This part insulates the outlet end of a fan motor's stator and carries its circuit board. Depths are measured from the steel's outlet face toward the outlet; angles are anticlockwise seen from the inlet, from a tooth's middle.

- Steel: 8 mm high, four teeth 3.8 mm wide, yoke radius 6.7, slot openings 2.2 mm, slots' outer radius falling from 11.8 to 11.4 mm clockwise across each pole, and the steel's own from 13.5 to 12.7 mm. Another insulator lines the far half.
- Coils build up 2.2 mm; the winding may reach 120 °C.
- Board: 0.8 mm thick, near face at 4.7 mm. It has 1.4 mm holes at radius 12.4, at 0, 90, 180 and 270°, and must be held without screws.
- Two 0.64 mm square pins, 5.5 mm long, stand at radius 12.1, at 290 and 340°, from 1.0 to 6.5 mm deep. The wire's ends wrap on them before the board.
- Magnet bore 27.8 mm; central tube 10.6 mm.
- 200,000 a year.

One moulding in PBT-GF30 V0 does the insulating and the holding; the resin stands the heat and can be heat-staked.

The steel's end gets a 0.8 mm plate with an 11.2 mm bore. Liners enter the slots by 3.7 mm, and 2.3 mm guards keep the coils in place. The liners follow the slots' uneven radius, so it fits one way up only.

Four legs, about 2 mm thick, end at 4.7 mm and set the board's height. Their 1.2 mm studs pass its holes and are staked to heads 2.2 mm across, wider than the 1.4 mm holes.

Two posts hold the pins. They stop at 3.5 mm, which leaves 1.2 mm of bare pin before the board for the wire's wraps. Each has a round seat, 0.8 mm across and 2.5 mm deep. A pin measures 0.9 mm over its corners, so these cut in and grip. The posts are at least 2.4 mm thick, which keeps 0.8 mm of wall round the seat.

All of them stay inside the magnet's bore.

The model, in CadQuery:

```python
"""Base insulator: an end plate with liners and guards, two posts for the pins and four legs, whose studs are heat-staked under the board.

z = 0 is the steel's outlet face, and the outlet lies toward -z. STACK_Z, BOARD_Z and PIN_Z are heights above the fan's outlet face.
The studs are drawn staked; staked = False gives them as moulded.
"""

from math import cos, radians, sin, sqrt
import cadquery as cq

TUBE_FOOT_D = 10.6
POLES = 4
STATOR_R = 13.5
YOKE_R, SHOE_R, TOOTH_W, SLOT_GAP = 6.7, 11.8, 3.8, 2.2
SHOE_EASE = 0.8  # the gap tapers across each shoe, so the rotor parks in one place a pole, 5 degrees past its dead point
SLOT_EASE = SHOE_EASE / 2  # the slots taper with it, so the insulators fit the stack one way up only
SHEETS, SHEET_T, STACK_Z = 16, 0.5, 9.5
STACK_H = SHEETS * SHEET_T
LINER, LINER_PLAY, LINER_DEPTH, GUARD_T, GUARD_H = 0.8, 0.1, 3.7, 0.8, 2.3
LINED = LINER + LINER_PLAY
GUARD_FLAT = sqrt((YOKE_R + LINED) ** 2 - (TOOTH_W / 2 + LINED) ** 2)  # the inner guard is flat where the turns cross a tooth, from slot to slot
BOARD_T = 0.8
BOARD_Z = 4
POST_R, POST_D, STUD_D, STAKE_D, STAKE_H = 12.4, 2.1, 1.2, 2.2, 0.55
PIN_R, PIN_POST_D = 12.1, 2.6
PIN_SEAT_D = 0.8
PIN_L = 5.5
PIN_Z = 3
WRAP_ROOM = 1.2
PIN_ANGLES = (290, 340)
LEG_ANGLES = (0, 90, 180, 270)


def polar(r, degrees):
    return r * cos(radians(degrees)), r * sin(radians(degrees))


def shoes(r, ease):
    """A round of radius r that drops by ease across each pole, toward the tip that the magnet meets first."""
    outline = cq.Workplane("XY").moveTo(*polar(r - ease, -45))
    for pole in range(POLES):
        angle = pole * 360 / POLES
        outline = outline.threePointArc(polar(r - ease / 2, angle), polar(r, angle + 45))
        outline = outline.lineTo(*polar(r - ease, angle + 45))
    return outline.close()


def slots(inset=0):
    """The four winding slots, smaller all round by inset, without their openings."""
    tooth = TOOTH_W + 2 * inset
    return (
        cq.Sketch()
        .face(shoes(SHOE_R - inset, SLOT_EASE).val())
        .circle(YOKE_R + inset, mode="s")
        .rect(3 * STATOR_R, tooth, mode="s")
        .rect(tooth, 3 * STATOR_R, mode="s")
        .vertices()
        .filter(lambda v: min(abs(v.X), abs(v.Y)) < TOOTH_W)
        .fillet(0.4)
        .reset()
    )


def inner_guard(inset=0):
    """The guard round the yoke, filled, smaller all round by inset."""
    flat = 2 * (GUARD_FLAT - inset)
    return (
        cq.Workplane("XY", origin=(0, 0, LINER))
        .circle(YOKE_R + LINED - inset)
        .extrude(GUARD_H)
        .intersect(cq.Workplane("XY").box(flat, flat, 4 * (LINER + GUARD_H)))
    )


def make_top_insulator():
    """An end plate on z = 0, with liners that reach down into the slots and guards that keep the coils in."""
    plate = cq.Workplane("XY").circle(STATOR_R - 0.5).circle(TUBE_FOOT_D / 2 + 0.3).extrude(LINER)
    liners = cq.Workplane("XY").placeSketch(slots(LINER_PLAY)).extrude(-LINER_DEPTH, taper=0.5)
    outer_guard = (
        cq.Workplane("XY", origin=(0, 0, LINER))
        .circle(SHOE_R - LINED + GUARD_T)
        .extrude(GUARD_H)
        .cut(shoes(SHOE_R - LINED, SLOT_EASE).extrude(2 * (LINER + GUARD_H)))
    )
    windings = cq.Workplane("XY").placeSketch(slots(LINED)).extrude(STACK_H, both=True)
    openings = (
        cq.Workplane("XY")
        .polarArray(SHOE_R, 45, 360, POLES)
        .rect(4, SLOT_GAP)
        .extrude(STACK_H, both=True)
    )
    return (
        plate.union(liners)
        .union(outer_guard)
        .union(inner_guard().cut(inner_guard(GUARD_T)))
        .cut(windings)
        .cut(openings)
    )


staked = True

reach = STACK_Z - BOARD_Z - BOARD_T
head_d, head_h = (STAKE_D, STAKE_H) if staked else (STUD_D, STAKE_H * (STAKE_D / STUD_D) ** 2)
part = make_top_insulator().mirror("XY")
for angle in (*LEG_ANGLES, *PIN_ANGLES):
    r, d, height = (PIN_R, PIN_POST_D, reach - WRAP_ROOM) if angle in PIN_ANGLES else (POST_R, POST_D, reach)
    x, y = polar(r, angle)
    part = part.union(cq.Solid.makeCone(d / 2 - 0.1, d / 2 - 0.02, height, (x, y, -height)))
    foot = cq.Workplane("XY", origin=(x, y, -height))
    if angle in PIN_ANGLES:
        part = part.cut(foot.circle(PIN_SEAT_D / 2).extrude(PIN_Z + PIN_L - STACK_Z + height, both=True))
    else:
        part = part.union(foot.circle(STUD_D / 2).extrude(BOARD_T, both=True))
        head = cq.Workplane("XY", origin=(x, y, -height - BOARD_T - head_h)).circle(head_d / 2).extrude(head_h)
        part = part.union(head)

result = part
```
